Two of these axles a year join a rover's rocker to its bogie, and each also lets seven motor and sensor leads out of the rocker: three of 6 mm, three of 2.5 mm and one of 3 mm. With the centre line of the rocker's aluminium tube (31.75 mm outside, 3 mm wall, meeting the axle square and welded to it) as zero and outward as positive, two 30 x 42 x 7 mm bearings sit at 33 to 40 mm and 94 to 101 mm, and a 5 mm stop pin crosses at 26 mm. The bearings must slide on by hand and stay on, the leads turn inboard and leave at the inner end, and a 450 N wheel load acts 127 mm out.

The axle is welded to aluminium tube and must be hollow, so I turn it from 6061 tube with a 22.2 mm bore. A 20 mm port inside the weld ring lets the leads in from the rocker's tube. They turn inboard there, so the stop pin farther out doesn't cross their way.

The outside steps down from 38.1 mm at the weld to 33.5 mm, then to the journal. The 33.5 mm step is a shoulder that touches only the bearing's inner ring. The journal is 29.96 mm, so the bearings slide on without force on a finished weldment. A groove of 29 mm diameter, just outside the second bearing, takes a snap ring.

The stress is highest at the journal's root, 33 mm out: 450 N x 0.094 m = 42 N m, which gives 23 MPa in a wall of 3.9 mm. The stop pin is pressed into a 4.98 mm hole, drilled and then reamed in a jig.

The model, in FreeCAD:

```python
"""Bogie axle. +x points up the rocker's tube and +z outward along the axle; the tube's centre line, the brief's zero, lies at z = 320."""

import FreeCAD as App
import Part
from FreeCAD import Vector

B6806 = (30, 42, 7)
BREAK = 0.5  # lead-in chamfer
TIGHT = 0.02
JOURNAL_PLAY = 0.04
TUBE_X = 320
BOSS_D, BOSS_BORE, BOSS_FROM, BOSS_TO, BOSS_STEP_D, BOSS_END, BOSS_PORT = 38.1, 22.225, 300, 339, 33.5, 436, 20  # the axle's diameters, and its places along z
BUSH_SEATS = (360, 414)
BOGIE_PIN_D = 5
BOGIE_PIN_X = 346
CLIPS = {12: (1, 11.5, 1.1), 30: (1.5, 29, 1.6), 40: (1.5, 38.5, 1.6)}  # DIN 471 circlip and two SW snap rings: thickness, groove, groove's width


def half_section(outside, inside):
    """The section of a turned piece; both contours are (diameter, z) and run toward +z."""
    points = [Vector(d / 2, 0, z) for d, z in [*outside, *inside[::-1]]]
    return Part.Face(Part.makePolygon(points + points[:1]))


def steps(*lands, lead=-1):
    """A turned contour from (diameter, z from, z to); every standing corner is broken. lead: -1 outside, 1 in a bore."""
    points = []
    for k, (d, z0, z1) in enumerate(lands):
        proud_before = k == 0 or (lands[k - 1][0] - d) * lead > 2 * BREAK
        proud_after = k == len(lands) - 1 or (lands[k + 1][0] - d) * lead > 2 * BREAK
        points += [(d + 2 * BREAK * lead, z0), (d, z0 + BREAK)] if proud_before else [(d, z0)]
        points += [(d, z1 - BREAK), (d + 2 * BREAK * lead, z1)] if proud_after else [(d, z1)]
    return points


def clip_groove(d):
    """The groove of a circlip or snap ring, from z = 0 up."""
    _, floor, width = CLIPS[d]
    return Part.makeCylinder(d / 2 + 1, width).cut(Part.makeCylinder(floor / 2, width))


BOSS_SHOULDER, BOSS_CLIP = BUSH_SEATS[0] - B6806[2], BUSH_SEATS[1] + B6806[2]
BOSS_CONTOURS = (
    steps((BOSS_D, BOSS_FROM, BOSS_TO), (BOSS_STEP_D, BOSS_TO, BOSS_SHOULDER), (B6806[0] - JOURNAL_PLAY, BOSS_SHOULDER, BOSS_END)),
    steps((BOSS_BORE, BOSS_FROM, BOSS_END), lead=1),
)

axle = half_section(*BOSS_CONTOURS).revolve(Vector(0, 0, 0), Vector(0, 0, 1), 360)
axle = axle.cut(clip_groove(B6806[0]).translated(Vector(0, 0, BOSS_CLIP)))
axle = axle.cut(Part.makeCylinder(BOSS_PORT / 2, BOSS_D, Vector(0, 0, TUBE_X), Vector(1, 0, 0)))
axle = axle.cut(Part.makeCylinder((BOGIE_PIN_D - TIGHT) / 2, BOSS_D, Vector(-BOSS_D / 2, 0, BOGIE_PIN_X), Vector(1, 0, 0)))

result = axle
Part.show(result)
```
